A quadcopter carries each motor on an arm that the pilot can replace. Distances are in mm from the craft's centre, along the arm.

- The root is gripped between two plates out to 28, on M2 screws at 8 and 23.4. The plates' tongues are 9.2 wide.
- Four arms meet at the centre, each at 39.7° to the cross axis and each within its own quarter.
- The motor's axis is at 74.5. It has four M2 screws on a 9 circle, at 45° to the arm. A shaft end with a 4 wide clip turns below its seat, reaching 2 down.
- A plastic foot hooks over the tip, 12 from the motor's axis and 22° off the arm's line, toward nose or tail.
- Landing load: 30 N upward at the motor, or at the tip.
- One spare should fit all corners. 2,000 a year.

One spare for all corners asks for a flat part with no top or bottom. Turned over, the cranked tip and the uneven mitre suit the opposite hand. So the arm is routed from 3 mm 7075-T6 sheet, with plain through holes only.

The highest stress is at the outer screw, where the 8.6 mm width loses a 2.1 mm hole. With 30 N at the motor it is 30 × 51.1 / (6.5 × 3² / 6) = 157 MPa, and about 190 MPa with the load at the tip. The alloy yields near 500. Beyond the plates the moment falls, so the shank tapers to 6.65 mm, 47 mm from the craft's centre, where it begins to widen toward the motor.

The root is cut to a right-angled point that butts on both neighbours and stops the arm turning. A 9 × 3 mm slot between the screws saves mass where the plates cover it. At the motor a 5 mm hole clears the turning clip.

The part in CadQuery (millimetres):

```python
"""Arm. About the motor's axis, pointing to +x. Turned over, it serves the other hand. Its root is mitred to butt on both neighbours."""

import math
import cadquery as cq

M2_CLEAR = 2.2
M2_CLOSE = 2.1
DIAGONAL, ARM_ANGLE = 149, 39.7
REACH = DIAGONAL / 2
ARM_T = 3
OUTER_SCREW_R, INNER_SCREW_R, MITRE_GAP = 23.4, 8, 0.04
LOBE_END = 28
TIP_ANGLE, TIP_R = 22, 12  # the arm's tip is cranked toward the nose or the tail
MOTOR_PCD, CLIP_RELIEF = 9, 5  # 4 x M2 on 9 mm, the mount of 11xx to 15xx motors


def polar(radius, angle, across=0):
    """The point that lies so far out along a ray, and so far to its left."""
    c, s = math.cos(math.radians(angle)), math.sin(math.radians(angle))
    return radius * c - across * s, radius * s + across * c


def outline(corners):
    """A closed wire through corners (x, y, radius), each rounded by its radius."""
    arcs = []
    for before, (x, y, r), after in zip(corners[-1:] + corners, corners, corners[1:] + corners[:1]):
        tip = cq.Vector(x, y)
        a, b = (cq.Vector(*before[:2]) - tip).normalized(), (cq.Vector(*after[:2]) - tip).normalized()
        half = a.getAngle(b) / 2
        middle = tip + (a + b).normalized() * (r / math.sin(half) - r)
        arcs.append((tip + a * (r / math.tan(half)), middle, tip + b * (r / math.tan(half))))
    wire = cq.Workplane("XY").moveTo(arcs[-1][2].x, arcs[-1][2].y)
    for start, middle, end in arcs:
        wire = wire.lineTo(start.x, start.y).threePointArc((middle.x, middle.y), (end.x, end.y))
    return wire.close()


MOTOR_HOLES = [polar(MOTOR_PCD / 2, 45 + 90 * k) for k in range(4)]
ROOT_HALF, SHANK_R, SHANK_HALF = 4.3, 49, 3.1

shank = [(LOBE_END - REACH, ROOT_HALF, 20), (SHANK_R - REACH, SHANK_HALF, 60), (-2.6, 6.1, 2.2), (0, 4.7, 1.5)]
point, slope = MITRE_GAP - REACH, math.tan(math.radians(ARM_ANGLE))
root = [(point + ROOT_HALF * slope, ROOT_HALF, 0.5), (point, 0, 1), (point + ROOT_HALF / slope, -ROOT_HALF, 0.5)]
arm = (
    outline([*root, *[(x, -y, r) for x, y, r in shank], (3.4, -6.4, 2.2), (6.7, -3.4, 2.2), (6.3, -0.8, 1.5),
             (*polar(TIP_R, TIP_ANGLE, -2.3), 1.8), (*polar(TIP_R, TIP_ANGLE, 2.3), 1.8), (5.8, 5.3, 2), (3, 6.3, 2.2), *shank[::-1]])
    .extrude(ARM_T)
    .pushPoints([(0, 0)])
    .circle(CLIP_RELIEF / 2)
    .cutThruAll()
    .pushPoints(MOTOR_HOLES)
    .circle(M2_CLEAR / 2)
    .cutThruAll()
    .pushPoints([(OUTER_SCREW_R - REACH, 0), (INNER_SCREW_R - REACH, 0)])
    .circle(M2_CLOSE / 2)
    .cutThruAll()
    .pushPoints([((OUTER_SCREW_R + INNER_SCREW_R) / 2 - REACH, 0)])
    .slot2D(9, 3)  # lightened between the plates
    .cutThruAll()
)

result = arm
```
